A cabinet's 35 mm² cable is crimped to this part, which carries 150 A through an insulating wall body into a sprung socket for a 6 mm pin. Let z=0 be the nose of the bare metal: the socket takes in the first 7.5 mm, a 5.9 mm plastic touch tip, 7 mm long, has to be anchored in front of the nose, and the wall body is moulded round the part from z=9.3 to 23.9. Beyond that, 15 mm of standard crimp barrel (8.2 mm inside, 11.5 outside) must stay free for the tool; mating pushes on the pin with up to 75 N, and the yearly need is 100,000.

One bar-turned piece of copper ETP, silver plated, leaves no joint but the crimp between cable and contact. The Ø6 pin has 28 mm², so it runs at 5.3 A/mm²; the barrel has 51 mm².

In front of the nose a stud of Ø3.5 and 5.8 mm length carries the touch tip. A 0.9 mm long neck of Ø2.5 gives the moulded plastic something to lock behind.

Inside the wall body the pin thickens to an Ø10 shank, which is knurled against turning. An Ø8.5 waist, 2.5 mm long, follows between shank and barrel and holds the pin both ways. Its smaller shoulder has 22 mm², so 75 N presses the plastic with only 3.4 MPa.

The barrel is bored 14.5 mm deep and ends at z=38.9. A 2.2 mm sight hole, 12.6 mm from its mouth, lies just outside the body, where the installer can see the strands.

CAD program (build123d, mm):

```python
"""Pin contact."""

from math import radians, tan
from build123d import *

BARREL_D, BARREL_BORE, BARREL_OUT, EDGE = 11.5, 8.2, 15, 0.2
BARREL_DEPTH, DRILL_POINT = 14.5, 140
SIGHT_D, SIGHT_AT = 2.2, 12.6
ELBOW_H = 20
BOSS_TOP = 19
STOP_L = 5.4
FLANGE_Z = ELBOW_H + STOP_L
PIN_D, TIP_D = 6, 5.9
PIN_Z = 20.5
PIN_LEAD = 0.3
STUD_D, STUD_L, STUD_NECK_D, STUD_NECK_L, STUD_NECK_Z = 3.5, 5.8, 2.5, 0.9, -3.9  # the touch tip is moulded over this necked stud
SHANK_Z, SHANK_D, SHANK_L, WAIST_D, WAIST_L = 11, 10, 5, 8.5, 2.5  # knurl (drawn plain) and waist lock it in the wall body
PIN_L = FLANGE_Z + BOSS_TOP + BARREL_OUT - PIN_Z


def turned(*outline):
    """A solid about z from (diameter, z) corners."""
    with BuildPart() as solid:
        with BuildSketch(Plane.XZ):
            Polygon(*[(d / 2, z) for d, z in outline], align=None)
        revolve(axis=Axis.Z)
    return solid.part


def drilled(d, depth):
    """A drilled hole from z = 0 down, with its point."""
    return turned((0, 0), (d, 0), (d, -depth), (0, -depth - d / 2 / tan(radians(DRILL_POINT / 2))))


def crimp_bore():
    """A crimp barrel's bore, with its mouth at z = 0 and its sight hole toward -y."""
    with BuildPart() as bore:
        add(drilled(BARREL_BORE, BARREL_DEPTH))
        add(turned((0, 0), (BARREL_BORE + 2 * EDGE, 0), (BARREL_BORE, -EDGE), (0, -EDGE)))
        with BuildSketch(Plane.XZ), Locations((0, -SIGHT_AT)):
            Circle(SIGHT_D / 2)
        extrude(amount=BARREL_D)
    return bore.part


def pin_blank():
    waist, head = SHANK_Z + SHANK_L, STUD_NECK_Z - STUD_NECK_L
    return turned((0, -STUD_L), (STUD_D, -STUD_L), (STUD_D, head), (STUD_NECK_D, head), (STUD_NECK_D, STUD_NECK_Z), (STUD_D, STUD_NECK_Z), (STUD_D, 0),
                  (TIP_D, 0), (PIN_D, PIN_LEAD), (PIN_D, SHANK_Z), (SHANK_D, SHANK_Z), (SHANK_D, waist), (WAIST_D, waist),
                  (WAIST_D, waist + WAIST_L), (BARREL_D, waist + WAIST_L), (BARREL_D, PIN_L), (0, PIN_L))


with BuildPart() as pin:
    add(pin_blank())
    chamfer(pin.edges().sort_by(Axis.Z)[-1], EDGE)
    add(Pos(Z=PIN_L) * crimp_bore(), mode=Mode.SUBTRACT)

result = pin.part
```
